A site robot's body needs a corner cover for its right front, and the same piece turned half round for its left rear, 80 a year in all. Measured from the robot's middle and the floor, it continues a sheet deck that ends at 599.5 mm along, flat at 635 mm high out to 490 mm across, then rounded at 32 mm radius and sloping down to 602 mm across at 440 high; there it meets a skirt with 30 mm corners, and at 266 mm across it meets a middle cover or the open mast well. A lifting carriage passes 827 mm along with its mast upright and must not trap fingers, a motor beneath rises to 545 mm high at 635 along and 445 across, and the cover sees rain, knocks and sunlight. The mast leans up to 5° forward on two bearings of 50 mm radius, 715 mm along, 300 across and 487 high; one lies under the front cover. Three steel tabs, glued inside the cover's foot, take M6 screws from below.

This corner curves in two directions, which folded sheet cannot follow. Eighty a year from one shape justify a simple vacuum-forming mould, but not an injection tool. ABS 4.5 mm thick takes knocks; paint protects it from sunlight and matches the deck.

The side copies the deck's section, so the line runs through. The end wall reaches 802 mm along. That leaves 25 mm to the carriage while the mast is upright, the gap that ISO 13854 asks for fingers. Leaned 5° forward, the mast would bring the low carriage to 21 mm from the cover's foot, 4 mm too near. Setting the end wall back 4 mm would put its foot 2 mm inside the skirt's face, where rain runs in. So the safety controller's designer is asked to bar any forward lean while the carriage's lower edge is under 635 mm high, the height of the cover's top, and to stop the carriage there on its way down while the mast leans forward. The cover is drawn to suit, and keeps its 25 mm only with that limit set.

The side leans 30° and the end wall 23° from upright, so the shell lifts straight off its mould. A 130 mm radius joins the top to the end wall, and the other corners have 32 mm, so the sheet is not stretched thin over a sharp edge.

After forming, it is trimmed at 600.5 mm along, for a 1 mm seam with the deck, and at 440.5 mm high, just above the skirt. The inside stays more than 70 mm above the motor, and 7 mm from the mast's bearing. The skin has no holes, so no rain enters there.

The model, in build123d:

```python
"""Right front cover, drawn in its left rear place: x runs rearward and y to the right from the robot's middle, z up from the floor."""

import math
from build123d import *

CUT = Mode.SUBTRACT
HALF_L = 800
HALF_W = 600
BELT_Z = 440
DECK_Z = 635
SHOULDER_Y = 490
SHOULDER_R = 32
COVER_SEAM = 600
END_X = 720
END_R = 130
END_T = 4.5
BRIM = 2
WELL_Y = 266
SLOPE = math.degrees(math.atan2(HALF_W + BRIM - SHOULDER_Y, DECK_Z - BELT_Z))
END_SLOPE = math.degrees(math.atan2(HALF_L + BRIM - END_X, DECK_Z - BELT_Z))


def outline(*corners, mode=Mode.ADD):
    """A closed outline in the open sketch; a third number rounds that corner."""
    points, edges, ends = [Vector(c[0], c[1]) for c in corners], [], []
    for k, corner in enumerate(corners):
        here, radius = points[k], corner[2] if len(corner) > 2 else 0
        back, on = (points[k - 1] - here).normalized(), (points[(k + 1) % len(points)] - here).normalized()
        half = math.radians(back.get_angle(on)) / 2
        reach = radius / math.tan(half)
        ends.append((here + back * reach, here + on * reach))
        if radius:
            edges.append(Edge.make_three_point_arc(ends[-1][0], here + (back + on).normalized() * (radius / math.sin(half) - radius), ends[-1][1]))
    edges += [Edge.make_line(a[1], b[0]) for a, b in zip(ends, ends[1:] + ends[:1]) if (a[1] - b[0]).length > 1e-6]
    add(Face(Wire.combine(edges)[0]), mode=mode)


def both_sides(*corners):
    """The corners of an outline that is symmetric about the y axis, from those of its right half."""
    return [*corners, *[(-c[0], *c[1:]) for c in reversed(corners)]]


def block(xs, ys, zs, mode=Mode.ADD):
    with Locations(tuple(sum(span) / 2 for span in (xs, ys, zs))):
        Box(*(abs(b - a) for a, b in (xs, ys, zs)), mode=mode)


def end_body(wall=0, start=COVER_SEAM - 40, low=BELT_Z - 20):
    """The rounded rear end as a solid, or the room inside it."""
    side, end, top = math.radians(SLOPE), math.radians(END_SLOPE), DECK_Z - wall
    y = lambda z: HALF_W + BRIM - wall / math.cos(side) - (z - BELT_Z) * math.tan(side)
    x = lambda z: HALF_L + BRIM - wall / math.cos(end) - (z - BELT_Z) * math.tan(end)
    with BuildPart() as p:
        with BuildSketch(Plane.XZ):
            outline((start, low), (x(low), low), (x(top), top, END_R - wall), (start, top))
        extrude(amount=HALF_W + 100, both=True)
        with BuildSketch(Plane.YZ):
            outline(*both_sides((y(low - 10), low - 10), (y(top + 10), top + 10)))
        extrude(amount=HALF_L + 100, mode=Mode.INTERSECT)
        fillet([e for e in p.edges() if abs(e.center().Y) > SHOULDER_Y - 20 and e.center().Z > low + 1 and e.center().X > start + 1], SHOULDER_R - wall)
    return p.part


def end_cover(ys):
    with BuildPart() as p:
        add(end_body())
        add(end_body(END_T, COVER_SEAM - 50, BELT_Z - 30), mode=CUT)
        block((COVER_SEAM + 0.5, HALF_L + 50), ys, (BELT_Z + 0.5, DECK_Z + 10), Mode.INTERSECT)
    return p.part


def make_left_front_cover():
    """The opposite hand, drawn at the rear right corner; its mirror image is the right front cover."""
    return end_cover((WELL_Y, HALF_W + 50))


part = make_left_front_cover()

with BuildPart() as p:
    add(part)
    mirror(about=Plane.XZ, mode=Mode.REPLACE)

result = p.part
```
